- Carries the outlet end of a hand-worked fry cutter and locates its guide rods. 20,000 a year.
- Datum: the horizontal cutting axis, 137 mm above the counter.
- Three rods, 70 from the axis: left, right and below. Their 8.47 pilots, 12 long, enter from behind, with M8 studs beyond; their 11.9 shoulders bear on the rear face.
- A cutting plate, 117 square and standing on a corner, is clamped to the front face, 13 from the shoulders.
- A V tray of 0.8 sheet passes through to the plate. Its legs are 60 wide, with outer faces 43.6 from the axis.
- A pusher, 82 square and also on its corner, enters to 1.5 from the plate.
- Two feet, each on a 92 mm cup with an M5 bolt, underside 35.5 above the counter; 300 overall width.
- Loads: 200 N down on each foot; 635 N forward around each upper rod when the pusher's slide stops there.
- Wet, with daily washing.

The stand is a flat plate on two legs, which suits sand casting in grey iron with one parting. Its sides have 2° of draft and its edges are rounded. Powder coat protects it, except on the rods' seats. The feet's tops run 28.5 along the draw, and flat ones would drag on the sand. So they slope by 2° too, and each foot thickens from 7 at its nose to 8 at the web. A 12 mm spot face, cut from above with a long-shanked tool, brings it back to 7 at the bolt, so that the nut sits square.

The web is 11 thick. Bosses behind and a ring in front stand 1 mm proud, which makes up the 13 between shoulders and cutting plate. Only these, the feet's undersides and their spot faces are milled. The rod holes are reamed to 8.5, which locates the rods by their pilots.

The window is 86 square, 2 mm clear of the pusher on each side. Its lower sides step out to 43.6 so that the tray lies in them.

The feet point forward, which lengthens the base, and their bolts are 163 apart: with the cups that makes 255. Each foot is 8 thick at the web. With 200 N acting 14.5 from the web, it sees under 20 MPa.

The part in CadQuery (millimetres):

```python
"""Front stand: x across, y up from the cutting axis, z toward the outlet from the middle of the web."""

from math import cos, radians, sin, sqrt
import cadquery as cq

SAND_DRAFT = 2
CORE_DRAFT = 3
M5_CLEAR = 5.5
CELLS, OPENING, BLADE_T = 8, 10, 0.8
PITCH = OPENING + BLADE_T
FRAME_R = 8.5
WINDOW = CELLS * PITCH - BLADE_T
AXIS_Z, ROD_OFFSET = 137, 70
ROD_AT = [(-ROD_OFFSET, 0), (ROD_OFFSET, 0), (0, -ROD_OFFSET)]
STUD_HOLE, STUD_MOUTH = 8.5, 9.1  # reamed H7, and chamfered to clear the pilot's root
WEB = 5.5
BOSS_D, BOSS_H = 16, 1  # the rods' seats are machined and left bare
SEAT = WEB + BOSS_H
EDGE_R, SHOULDER_R, CROTCH_R = 1.5, 10, 3.5
CUP_H, FOOT_X, FOOT_REACH = 35.5, 81.5, 20
FOOT_T, FOOT_R, FOOT_EDGE_R, TOE = 7, 14, 3, 15.5  # thickness at the nose and under the nut
SPOT_D = 12  # the M5 nut is 9.2 across its corners
SOLE = CUP_H - AXIS_Z
INSTEP = SOLE + FOOT_T
SHOULDER, WAIST, CALF, CROTCH_X = (84.5, 0.5), (76, -38), (58, -75), 51.5  # on the legs' arcs
FRONT_KEEL = (91.5, 12)
STAND_WINDOW, STAND_R, PLATE_SEAT = 86, 3, 114
TRAY_T = 0.8
TRAY_LEG = 60
TRAY_SEAT = WINDOW / 2 + TRAY_T
VEE = TRAY_SEAT * sqrt(2)
FRONT_TOP = (0, 85, 10)  # corner: x, y, radius


def nearest(x, y):
    return cq.selectors.NearestToPointSelector((x, y, 0))


def diamond(size, radius):
    """A rounded square standing on its corner."""
    return cq.Sketch().rect(size, size, angle=45).vertices().fillet(radius).reset()


def foot():
    """A foot with its bolt hole; it widens and thickens toward the leg."""
    draft = radians(CORE_DRAFT)
    side = FOOT_REACH - WEB / 2
    nose_x, nose_y = FOOT_R * cos(draft), -FOOT_R * sin(draft)
    back_x, back_y = nose_x + side * sin(draft), nose_y + side * cos(draft)
    slope = radians(SAND_DRAFT)  # the top's draft, from the nose up to the web
    top = cq.Plane((FOOT_X, INSTEP, FOOT_REACH + FOOT_R), (1, 0, 0), (0, cos(slope), sin(slope)))
    above = cq.Workplane(top).rect(4 * FOOT_R, 6 * FOOT_R).extrude(2 * FOOT_T)
    return (
        cq.Workplane(cq.Plane((FOOT_X, SOLE, FOOT_REACH), (1, 0, 0), (0, 1, 0)))
        .moveTo(-back_x, back_y)
        .lineTo(-nose_x, nose_y)
        .threePointArc((0, -FOOT_R), (nose_x, nose_y))
        .lineTo(back_x, back_y)
        .close()
        .extrude(2 * FOOT_T)
        .cut(above)
        .faces("<Y or >Y").edges("not <Z").fillet(FOOT_EDGE_R)
        .faces("<Y").workplane(2 * FOOT_T, invert=True, origin=(FOOT_X, SOLE, FOOT_REACH))
        .cboreHole(M5_CLEAR, SPOT_D, FOOT_T)  # spot faced down to the instep
    )


def stand_window():
    """The front stand's opening, notched on its lower sides for the tray."""
    notch = TRAY_LEG + 2 * STAND_R
    step = notch / sqrt(2)
    window = diamond(STAND_WINDOW, STAND_R)
    window.face(diamond(notch, STAND_R).moved(cq.Location(cq.Vector(0, step - VEE, 0)))).clean()
    for side in (-1, 1):
        window.reset().vertices(nearest(side * step, step - VEE)).fillet(STAND_R)
    return window.reset()


def crotch_arc(depth):
    """Start, middle and end of the crotch's rounding, from the leg's arc to the 45 degree keel."""
    crotch = cq.Vector(CROTCH_X, CROTCH_X - depth)
    leg = cq.Edge.makeThreePointArc(cq.Vector(FOOT_X - TOE, INSTEP), cq.Vector(*CALF), crotch)
    hub, reach = leg.arcCenter(), leg.radius() + CROTCH_R
    drop = depth + CROTCH_R * sqrt(2)  # the centre lies on y = x - drop
    across = drop + hub.y
    x = (hub.x + across) / 2 - sqrt(reach**2 / 2 - (hub.x - across) ** 2 / 4)
    centre = cq.Vector(x, x - drop)
    points = [centre + toward.normalized() * CROTCH_R for toward in (hub - centre, crotch - centre, cq.Vector(-1, 1))]
    return [(point.x, point.y) for point in points]


def stand_outline():
    """The web on its two curved legs, which run on below the soles."""
    depth, keel_r = FRONT_KEEL
    outer, inner = FOOT_X + TOE, FOOT_X - TOE
    outline = cq.Sketch()
    for side in (1, -1):
        shoulder, waist, calf, fork_leg, fork_mid, fork_keel = [
            (side * x, y) for x, y in (SHOULDER, WAIST, CALF, *crotch_arc(depth))
        ]
        outline = (
            outline.segment(FRONT_TOP[:2], shoulder)
            .arc(shoulder, waist, (side * outer, INSTEP))
            .segment((side * outer, INSTEP), (side * outer, SOLE - WEB))
            .segment((side * outer, SOLE - WEB), (side * inner, SOLE - WEB))
            .segment((side * inner, SOLE - WEB), (side * inner, INSTEP))
            .arc((side * inner, INSTEP), calf, fork_leg)
            .arc(fork_leg, fork_mid, fork_keel)
            .segment(fork_keel, (0, -depth))
        )
    outline = outline.assemble()
    for x, y, radius in [FRONT_TOP, (*SHOULDER, SHOULDER_R), (0, -depth, keel_r),
                         (outer, INSTEP, STAND_R), (inner, INSTEP, STAND_R)]:
        for corner_x in {x, -x}:
            outline.reset().vertices(nearest(corner_x, y)).fillet(radius)
    return outline.reset()


opening = cq.Workplane("XY").placeSketch(stand_window()).extrude(WEB, taper=-SAND_DRAFT)
body = (
    cq.Workplane("XY")
    .placeSketch(stand_outline())
    .extrude(WEB, taper=SAND_DRAFT)
    .cut(opening)
    .faces(">Z").edges().fillet(EDGE_R)
    .mirror("XY", union=True)
)

# milled soles
below = cq.Workplane("XZ", origin=(0, SOLE, 0)).rect(4 * FOOT_X, 4 * WEB).extrude(2 * WEB)
body = body.cut(below).union(foot().mirror("YZ", union=True))

bosses = cq.Workplane("XY").pushPoints(ROD_AT).circle(BOSS_D / 2).extrude(-SEAT, taper=SAND_DRAFT)
body = body.union(bosses)

# milled seat of the cutting plate
seat_plane = cq.Workplane("XY", origin=(0, 0, WEB))
seat = seat_plane.placeSketch(diamond(PLATE_SEAT, FRAME_R)).extrude(SEAT - WEB, taper=SAND_DRAFT)
recess = seat_plane.placeSketch(diamond(2 * (TRAY_SEAT + 2), FRAME_R)).extrude(SEAT - WEB, taper=-SAND_DRAFT)
body = body.union(seat.cut(recess))

result = (
    body.faces("<Z").workplane(origin=(0, 0, -SEAT))
    .pushPoints([(x, -y) for x, y in ROD_AT])  # seen from behind
    .cskHole(STUD_HOLE, STUD_MOUTH, 90)
)
```
